- This slider pushes a microplate by its corner against fixed pins; loading must take under 10 N.
- Datum: midway between its two pins, x along the opening travel of 4 mm, z = 0 on the deck's recess floor.
- Pins, 5.5 mm across with 3.53 mm stems: (0.7, −9.2) and (−0.6, 9.3). Both must bear.
- Deck recess: 4 mm deep, radius 57 about (45.6, 1.1). The plate slides across it. The housing corner has radius 24 about (8.8, −1.8).
- Track in the floor: 13.6 mm wide, 3.5 mm deep, x −4.5 to 28. From x = 21.5 a rib, 5.4 mm wide, stands in its middle.
- Spring: 4.6 mm across, 0.63 N/mm, 17 mm free, between x = 10 and the rib when shut.
- Boss: 5 mm across at x = 4, 1.7 mm high, topped by a 7 mm washer and a screw head, together 2.2 mm high.
- Adapter hole in the recess floor: 4 mm across, 3.5 mm deep, at (6.0, 23.7). The slider must leave it open when shut.
- Wiped with 70 % ethanol. 300 a year.

A finger may push on one pin only, 9.2 mm off the line of travel, and the slider must not jam. So a long tongue guides it, straight over about 25 mm. The side force at each end of the guide is then 9.2 / 25 = 0.37 of the push.

The tongue is forked round the spring and the deck's rib, which gets this length without more depth. It is 13 mm wide in a 13.6 mm track; the 0.3 mm a side lets the slider turn slightly until both pins bear.

The spring gives 5.5 × 0.63 = 3.5 N shut and 9.5 × 0.63 = 6.0 N fully open.

The body is 3.9 mm thick, 0.1 mm below the deck, so a plate slides over it. Its outer edge follows the housing corner. A stepped slot takes boss and washer: the washer holds the slider down with 0.1 mm of play, and the screw head stays below the surface.

Milled from 6061, tumbled and nickel plated. The pins press into 3.5 mm holes.

The model, in FreeCAD:

```python
"""Plate clamp.

The origin is the housing's centre, with z = 0 on the deck's recess floor; SLIDE leads from there to the brief's datum.
"""

import math
import FreeCAD as App
import Part
from FreeCAD import Vector

WIDTH = 176
DEPTH = 212
CORNER_R = 24
PLATE_T = 9
BASE_Z, POST_H = 3, 112
FLOOR_Z = BASE_Z + PLATE_T
DECK_Z = FLOOR_Z + POST_H
DECK_TOP = DECK_Z + PLATE_T
PIN_STEM = 3.5
CLAMP_PINS = [(53, -81.5), (65.1, -67.5)]
ADAPTER_HOLES = [(-80, -62), (80, -62)]
CLAMP_CENTRE = (92, -106)
CLAMP_R = 52
RECESS_H = 4
CLAMP_TRAVEL = 4
# the clamp's tongue, midway between its pins, x along the travel
SLIDE = App.Placement(Vector(59, -74.5, 0), App.Rotation(Vector(0, 0, 1), -45))
TONGUE_X = (-4.5, 24)
TONGUE_W = 13
TRACK_H = 3.5
BOSS_X = 4
BOSS_D = 5
BOSS_H = 1.7
SPRING_D = 4.6
SPRING_L = 11.5
SPRING_X = 10
SPRING_ROOM = 6.4
RECESS_Z = DECK_TOP - RECESS_H
SPRING_Z = RECESS_Z - TRACK_H + SPRING_D / 2 + 0.1


def block(xs, ys, zs, radius):
    """A box between two x, two y and two z, its upright edges rounded."""
    size = [abs(b - a) for a, b in (xs, ys, zs)]
    box = Part.makeBox(*size, Vector(min(xs), min(ys), min(zs)))
    return box.makeFillet(radius, [e for e in box.Edges if e.BoundBox.ZLength > 1])


def track(xs, width, z):
    """A round-ended band between two x, from z up."""
    (a, b), r = xs, width / 2
    wire = Part.Wire([
        Part.LineSegment(Vector(a, -r, z), Vector(b, -r, z)).toShape(),
        Part.Arc(Vector(b, -r, z), Vector(b + r, 0, z), Vector(b, r, z)).toShape(),
        Part.LineSegment(Vector(b, r, z), Vector(a, r, z)).toShape(),
        Part.Arc(Vector(a, r, z), Vector(a - r, 0, z), Vector(a, -r, z)).toShape(),
    ])
    return Part.Face(wire).extrude(Vector(0, 0, PLATE_T))


def hole(centre, radius):
    return Part.makeCylinder(radius, PLATE_T, Vector(*centre, -TRACK_H))


w, room, slot = TONGUE_W / 2, SPRING_ROOM / 2, (BOSS_X - CLAMP_TRAVEL, BOSS_X)

clamp = block((-WIDTH / 2, WIDTH / 2), (-DEPTH / 2, DEPTH / 2), (0, RECESS_H - 0.1), CORNER_R)
clamp = clamp.common(Part.makeCylinder(CLAMP_R, PLATE_T, Vector(*CLAMP_CENTRE, -1)))
tips = [
    e for e in clamp.Edges
    if e.BoundBox.ZLength > 1
    and all(abs(math.dist((v.X, v.Y), CLAMP_CENTRE) - CLAMP_R) < 0.01 for v in e.Vertexes)
]
clamp = clamp.makeFillet(2, tips)

# the tongue is forked round the spring
depth = (0.1 - TRACK_H, 0)
tongue = block((TONGUE_X[0], SPRING_X + 4), (-w, w), depth, 2)
for side in (-1, 1):
    tongue = tongue.fuse(block((0, TONGUE_X[1]), (side * room, side * w), depth, 1.6))
tongue = tongue.removeSplitter()
clamp = clamp.fuse(tongue.transformed(SLIDE.toMatrix())).removeSplitter()

top = SPRING_Z - RECESS_Z + SPRING_D / 2 + 0.2
cuts = [block((SPRING_X, SPRING_X + SPRING_L + 1.5), (-room, room), (top - PLATE_T, top), 1.1)]
for width, z in ((BOSS_D + 0.8, -TRACK_H), (7.8, BOSS_H - 0.1)):  # the washer on the deck's boss holds it down
    cuts.append(track(slot, width, z))
for cut in cuts:
    clamp = clamp.cut(cut.transformed(SLIDE.toMatrix()))

for pin in CLAMP_PINS:
    clamp = clamp.cut(hole(pin, PIN_STEM / 2))
clamp = clamp.cut(hole(ADAPTER_HOLES[1], 3))

result = clamp.removeSplitter()
Part.show(result)
```
